- Carries the magnetic ring that reports a robot joint's output angle, and turns with a central cable tube.
- Datum: the tube's rear end; distances run forward along the tube.
- Tube: 24.46 mm outside, 22 mm bore, with two flats at 135° and 225° near its end, 11.95 mm from the axis. A soft liner, up to 22.15 mm across, runs 0.6 mm past the end.
- Magnetic ring: 31 mm bore, 1.8 mm thick. Its rear face must lie at 10.1 mm, 0.6 mm from the reader.
- Bearing: 30 × 37 × 4 mm, from 3.4 to 7.4 mm.
- The reader's opening is 33.4 mm across. The motor shaft turns from 12.5 mm on, and a circuit board lies 2.1 mm behind the datum.
- Up to 200°/s, with only bearing drag to carry.
- Must come off with hand tools.
- 800 a year.

The read gap is only 0.6 mm, so the hub has to find its own axial place. A 0.6 mm lip inside its rear end stops on the tube, and ring and bearing are placed from that stop. The lip's bore is 22.4 mm, which lets the liner through.

I turn the hub from 303 stainless, which cuts freely and is barely magnetic beside the encoder ring. The two fits are ground: 30.012 mm for a light press in the bearing, and 30.98 mm for the ring, which slips on and is bonded there, so that it can't turn or slide on the hub. Between them a 32.2 mm collar locates both and clears the reader's opening by 0.6 mm all round.

Two M2 set screws bear on the tube's flats, so they carry the drag positively and leave no burr on the round seat. They sit behind the bearing, in a 2.65 mm wall, where a key reaches them. The hub ends 1.5 mm short of the circuit board.

CAD program (CadQuery, mm):

```python
"""Large encoder hub. z = 0 is the joint's output face and z runs rearward; the tube's rear end, from which the brief measures forward, lies at z = 123.9."""

import math
import cadquery as cq

BEARING_FIT, BEARING_PLAY = 0.012, 0.02  # k5 on the shaft, H7 in the seat; cam and encoder rings slip on their ground seats with that play
BEARING_WIDTH = 7
MOTOR_FLOOR = 9
CUP_FLOOR = 5
THIN_BEARING_FLOAT = 0.5
MOTOR_RING_HUB = 4
TRACK_THICK = 1.8
READ_GAP = 0.6
HUB_CLAMP = 3.5
HUB_LIP = 0.6
SET_SCREW_ANGLES, SET_SCREW = (135, 225), (2, 3)
BOARD = 1.6
LINER_ROOM = 0.2

# hat-type strain wave gear with crossed roller bearing
z_bearing, bearing_width, hat_thick = 10.5, 20, 3
# motor, shaft and tube
motor_length = 38
ring_bore, tube_d, tube_bore = 31, 25, 22
# brake, encoder cup, boards and leads
brake_length = 16
encoder_bearing = (30, 37)

# stations along the joint's axis
z_hat = z_bearing + bearing_width
z_plate = z_hat + hat_thick
z_front_bearing = z_plate + 1
z_motor = z_front_bearing + BEARING_WIDTH + 1
z_rear_bearing = z_motor + motor_length + 1.5
z_brake = z_rear_bearing + MOTOR_FLOOR
z_brake_top = z_brake + brake_length
z_motor_ring = z_brake_top + 0.4
z_shaft_end = z_motor_ring + MOTOR_RING_HUB
z_hub = z_shaft_end + 0.6
z_track = z_hub + TRACK_THICK
z_reader = z_track + READ_GAP
z_cup_floor = z_reader + BOARD
z_cup_top = z_cup_floor + CUP_FLOOR
z_encoder_bearing = z_cup_floor + THIN_BEARING_FLOAT
z_hub_top = z_cup_top + HUB_CLAMP
z_tube_end = z_hub_top - HUB_LIP


def chamfered(points):
    """Outline points (r, z); a third number breaks that corner by so much."""
    out = []
    for k, p in enumerate(points):
        if len(p) == 2:
            out.append(p)
            continue
        for q in (points[k - 1], points[(k + 1) % len(points)]):
            share = p[2] / math.dist(p[:2], q[:2])
            out.append((p[0] + (q[0] - p[0]) * share, p[1] + (q[1] - p[1]) * share))
    return out


# Fits on the encoder hub
ring = (ring_bore - BEARING_PLAY) / 2
journal = (encoder_bearing[0] + BEARING_FIT) / 2

bore = tube_d / 2 - 0.25
lip = tube_bore / 2 + LINER_ROOM
collar = encoder_bearing[0] / 2 + 1.1
clamp = encoder_bearing[0] / 2 - 0.1

encoder_hub_outline = [
    (bore, z_hub, 0.3), (ring, z_hub, 0.2), (ring, z_track),
    (collar, z_track, 0.1), (collar, z_encoder_bearing, 0.1), (journal, z_encoder_bearing),
    (journal, z_cup_top - 0.5), (clamp, z_cup_top), (clamp, z_hub_top, 0.3),
    (lip, z_hub_top, 0.2), (lip, z_tube_end, 0.1), (bore, z_tube_end),
]

part = (
    cq.Workplane("XZ")
    .polyline(chamfered(encoder_hub_outline))
    .close()
    .revolve(360, (0, 0, 0), (0, 1, 0))
)

# radial set screws, each through one wall of the clamp
hub_screws_z = (z_cup_top + z_tube_end) / 2
for angle in SET_SCREW_ANGLES:
    a = math.radians(angle)
    outward = cq.Plane(origin=(0, 0, hub_screws_z), xDir=(0, 0, 1), normal=(math.cos(a), math.sin(a), 0))
    screw_hole = (
        cq.Workplane(outward)
        .workplane(offset=bore - 0.2)
        .circle(SET_SCREW[0] / 2)
        .extrude(clamp - bore + 0.5)
    )
    part = part.cut(screw_hole)

result = part
```
